Between a breaker's close button and the prop that holds its charged springs, we need a hanging piece that passes on the push only while the poles are open, and that can't fire the springs again if the button is held in. It hangs on an 8 mm pin, which a lever lifts by 16 mm when the poles close; from that pin's rest position, the button's 6 mm stem ends 2 mm behind and 63 mm below, moves 4.5 mm rearward and pushes with up to 30 N, the prop's rounded nose begins 17 mm behind at the same height and must move at least 1 mm, and the front plate stands 8 mm in front. A 3 N spring, 26 mm long between its pins, pulls down to a post 85 mm below the hanging pin; 1,000 pieces are needed a year.

The piece works by being there or not. Its foot fills the 15 mm between stem and prop with 0.2 mm to spare at each end, so about 4 of the button's 4.5 mm reach the prop, which needs one. Lifted by 16 mm, the foot's sole is 10 mm above the stem, and the button pushes into air.

If the button is still held in when the poles open again, the foot comes down on top of the stem instead of behind it. The prop can't be pushed until the button has been let go.

A small nose above the stem rests on the front plate and sets the foot's place. The spring's hole lies 9 mm behind the hanging pin, so the pull brings the foot down and also swings the nose forward against the plate.

With 30 N at most, mild steel is enough. The outline is laser-cut from 4.76 mm plate, which gives the stem a broad face; the pivot is reamed to 8 mm and the spring pin's hole drilled to 4 mm.

CAD program (CadQuery, mm):

```python
"""Close tongue. Its foot passes the button's push to the prop only while the poles are open. On a button that is held in it comes to rest on the stem, so the breaker can't pump.

y runs rearward and z up; the hanging pin's rest position is y = -14, z = 258, and x = 0 is the middle of the plate."""

import cadquery as cq

LINK_T = 4.76
FRONT_PLATE_Y = -22
BUTTON_Z = 195
BUTTON_Y = 3
CLOSE_HANGER = (-14, 258)
CLOSE_STEM_Y = -12
CLOSE_HOOK = (-5, 197.5)


def outline(t, *corners):
    """A flat polygon across X, about its middle plane; a corner's third number is its radius."""
    body = cq.Workplane("YZ").polyline([c[:2] for c in corners]).close().extrude(t / 2, both=True)
    for c in corners:
        if len(c) > 2:
            body = body.edges(cq.selectors.NearestToPointSelector((0, *c[:2]))).fillet(c[2])
    return body


def disc(t, d, centre):
    return cq.Workplane("YZ").center(*centre).circle(d / 2).extrude(t / 2, both=True)


(y, z), toe, sole, top = CLOSE_HANGER, BUTTON_Y - 0.2, BUTTON_Z - 3, BUTTON_Z + 8

result = (
    outline(
        LINK_T,
        (CLOSE_STEM_Y + 0.2, sole, 0.5),
        (toe, sole, 1.5),
        (toe, top, 2),
        (y + 4, top, 3),
        (y + 4, z),
        (y - 4, z),
        (y - 4, top + 6, 3),
        (FRONT_PLATE_Y, top + 1, 1),
        (FRONT_PLATE_Y, top - 4, 1),
        (CLOSE_STEM_Y + 0.2, top - 4, 0.5),
    )
    .union(disc(LINK_T, 14, CLOSE_HANGER))
    .cut(disc(2 * LINK_T, 8, CLOSE_HANGER))
    .cut(disc(2 * LINK_T, 4, CLOSE_HOOK))
)
```
